The lamp head of a work light turns on top of its mast, and this piece joins the two. Heights are measured down from the shoulder on which the head's yoke rests. The mast's top tube, 20 mm outside and 17.6 inside, ends at 3 and has a 4.5 mm hole in its rear at 20. The yoke's spigot, 17.2 across, goes down into the tube; it has a groove at 20, 4.8 wide and 11.6 across, and an O-ring that stands 18.4 across before it goes in. A finger on the yoke sweeps just above the shoulder, 9 to 20 mm from the axis and 10 degrees wide. The yoke's foot on the shoulder is 21.2 across; around it the yoke's underside is 3 above the shoulder, and the finger hangs from there down to 0.3. The head must turn at least 300 degrees but never a full turn, and may hit the stop with 2.7 N m. The lowered mast rests on a collar at 44. Folded, a clip grips this piece between 5 and 27, on 29 mm, and leaves its rear open. It is used outdoors; make 5,000 a year.

One M4 screw can do two jobs here. It goes through the tube's hole, so it fixes the socket, and its tip runs in the spigot's groove, so the yoke turns but can't lift out. The wall is 4.4 mm thick and takes a threaded insert in a 5 mm hole.

The body is 29 mm across for the clip and 44 high. Its bore leads in from 20.6 to 20.1 mm, and a 3 mm lip rests on the tube's end. The O-ring has to pass that lip, so its mouth opens at 20 degrees to 18.7 mm, wider than the ring.

A tooth on the rear, 10 degrees wide and 2.6 high, meets the yoke's finger and leaves 340 degrees of turn. A blow of 2.7 N m is about 175 N there, some 23 MPa at the tooth's root. Moulded PA6 with 30 percent glass carries that. A bracket below supports the tooth where it overhangs the body.

The part in CadQuery (millimetres):

```python
"""Swivel socket, drawn upward from its foot; the shoulder for the yoke is at z = CAP_H."""

import math
import cadquery as cq

TUBES = (35, 30, 25, 20)
TUBE_WALL = 1.2
CAP_D, CAP_H, CAP_SCREW = 29, 44, 24
CAP_LEAD = 1.5
CAP_LEAD_ANGLE = 20
PAN_LUG, PAN_R, PAN_STOP = 10, 20, 90  # a stop behind the mast saves the cable from twisting


def tan(degrees):
    return math.tan(math.radians(degrees))


def turned(*profile, angle=360):
    return cq.Workplane("XZ").polyline(profile).close().revolve(angle, (0, 0, 0), (0, 1, 0))


def cap_core():
    """A drafted lead, a straight seat for the top tube, and a lip that rests on its end."""
    r, lip = TUBES[3] / 2, TUBES[3] / 2 - TUBE_WALL
    return turned((0, 0), (r + 0.3, 0), (r + 0.05, 20), (r + 0.05, CAP_H - 3), (lip, CAP_H - 3), (lip, CAP_H), (0, CAP_H))


def cap_mouth():
    r = TUBES[3] / 2 - TUBE_WALL
    return turned((0, CAP_H - CAP_LEAD), (r, CAP_H - CAP_LEAD), (r + CAP_LEAD * tan(CAP_LEAD_ANGLE), CAP_H), (0, CAP_H))


cap = turned(
    (0, 0), (12, 0), (12, 4), (CAP_D / 2 + 0.5, 4.3), (CAP_D / 2 + 0.5, 6), (CAP_D / 2, 6.6),
    (CAP_D / 2, CAP_H - 0.6), (CAP_D / 2 - 0.6, CAP_H), (0, CAP_H),
)
cap = cap.cut(cap_core()).cut(cap_mouth())

# under the tooth of the pan stop
bracket = (
    cq.Workplane("ZX", origin=(0, 11, 0))
    .center(CAP_H - 1.5, 0)
    .rect(5, 8)
    .extrude(PAN_R - 11, taper=1)
    .cut(cq.Workplane("XY", origin=(0, 0, CAP_H)).box(20, 60, 5, centered=(True, True, False)))
)
tooth = turned(
    (11, CAP_H), (PAN_R, CAP_H), (PAN_R, CAP_H + 2.6), (11, CAP_H + 2.6), angle=PAN_LUG
).rotate((0, 0, 0), (0, 0, 1), PAN_STOP - PAN_LUG / 2)
cap = cap.union(bracket).union(tooth)

screw = cq.Workplane("XZ", origin=(0, 0, CAP_SCREW)).circle(2.5).extrude(-CAP_D)
cap = cap.cut(screw)

result = cap
```
